The plastic shells of a mobile robot may show no screws on their sides. Each is held from inside at one or more points, and this small part is one such point, the same everywhere.
- Shell: 3 mm ASA, leaning inward by 3.2° from the vertical. It is flat, or bowed with a radius of at least 1,200 mm.
- Below: a horizontal metal plate with a 4.5 mm hole, centred 12 mm inside the shell's inner face, measured at the plate's top. An M4 screw comes up through it.
- The shell is taken off for service many times, so the thread must last.
- A push of 120 N on the shell, in any direction, may fall on one point.
- Nothing may mark the shell's outside.
- 22 per robot, 8,800 a year.

At 8,800 a year a small injection mould pays. ASA matches the shell, so one adhesive suits both and they expand alike.

The part is an angle. Its back, 30 mm wide and 18 mm high, leans 3.2° with the shell and gives over 500 mm² of bond: 120 N, evenly spread, is about 0.2 MPa. An upward push also tilts the part about its screw, 12 mm away: 1,440 N mm on a bond 30 mm wide and 18 mm high adds up to 0.9 MPa at its edge, still little for a structural adhesive. A bow of 1,200 mm radius deviates by only 0.1 mm over that width, which the glue fills.

The foot is 2.5 mm thick. An upward 120 N, 8.6 mm from the back, would bend it to 33 MPa, too near the strength of ASA, so two gussets tie foot and back together. A 10 mm boss, 9 mm high, holds a brass M4 insert set with heat in a 5.6 mm hole; brass survives repeated screwing. The usual M4 insert needs that size: a 5 mm hole would be 0.6 mm too tight, so the insert would squeeze out too much plastic and strain the boss. The 5.6 mm hole leaves the boss a wall of 2.2 mm.

The sides taper by 2°, and back, boss and gussets taper too, so the part leaves the mould in one straight pull without slides.

The model, in build123d:

```python
"""Shell lug."""

import math
from build123d import *

MIN_Z = (Align.CENTER, Align.CENTER, Align.MIN)
UP = (0, 0, 1)
SIDES = (1, -1)  # left, right
LEAN_ANGLE = 3.2
LEAN = math.tan(math.radians(LEAN_ANGLE))
LUG_W, LUG_D, LUG_H, LUG_SCREW, LUG_WALL, LUG_BOSS = 30, 20, 18, 12, 2.5, (10, 9)


def block(x, y, z, mode=Mode.ADD):
    """A box between two limits on each axis."""
    with Locations((sum(x) / 2, sum(y) / 2, sum(z) / 2)):
        Box(abs(x[1] - x[0]), abs(y[1] - y[0]), abs(z[1] - z[0]), mode=mode)


wall_r = None

draft = math.tan(math.radians(1))
back, far = 3.4, wall_r or 0
plate = [(0, 0), (LUG_D, 0), (LUG_D, LUG_WALL), (back, LUG_WALL), (back - draft * LUG_H, LUG_H), (LEAN * LUG_H, LUG_H)]
with BuildPart() as foot:
    with BuildSketch(Plane.YZ):
        Polygon(*plate, align=None)
    if wall_r:
        revolve(axis=Axis((0, far, 0), UP))
    else:
        extrude(amount=LUG_W, both=True)
    with BuildSketch(Plane.XZ):
        Trapezoid(LUG_W, LUG_H + 1, 88, align=(Align.CENTER, Align.MIN))
    extrude(amount=2 * LUG_D, both=True, mode=Mode.INTERSECT)
    block((-LUG_W, LUG_W), (-1, LUG_D), (0, LUG_H), Mode.INTERSECT)
    with Locations((0, LUG_SCREW, 0)):
        Cone(LUG_BOSS[0] / 2 + draft * LUG_BOSS[1], LUG_BOSS[0] / 2, LUG_BOSS[1], align=MIN_Z)
    for s in SIDES:  # gussets
        for z, thick, reach in ((LUG_WALL - 1, 2, LUG_D - 3), (LUG_H - 4, 1.5, 2.5)):
            with BuildSketch(Plane.XY.offset(z)):
                with Locations((s * (LUG_W / 2 - 5), 2)):
                    Rectangle(thick, reach, align=(Align.CENTER, Align.MIN))
        loft(ruled=True)
    with Locations((0, LUG_SCREW, 0)):
        Cone(2.85, 2.75, LUG_BOSS[1], align=MIN_Z, mode=Mode.SUBTRACT)  # hole for the M4 heat-set insert, 5.6 mm at mid-height

result = foot.part
```
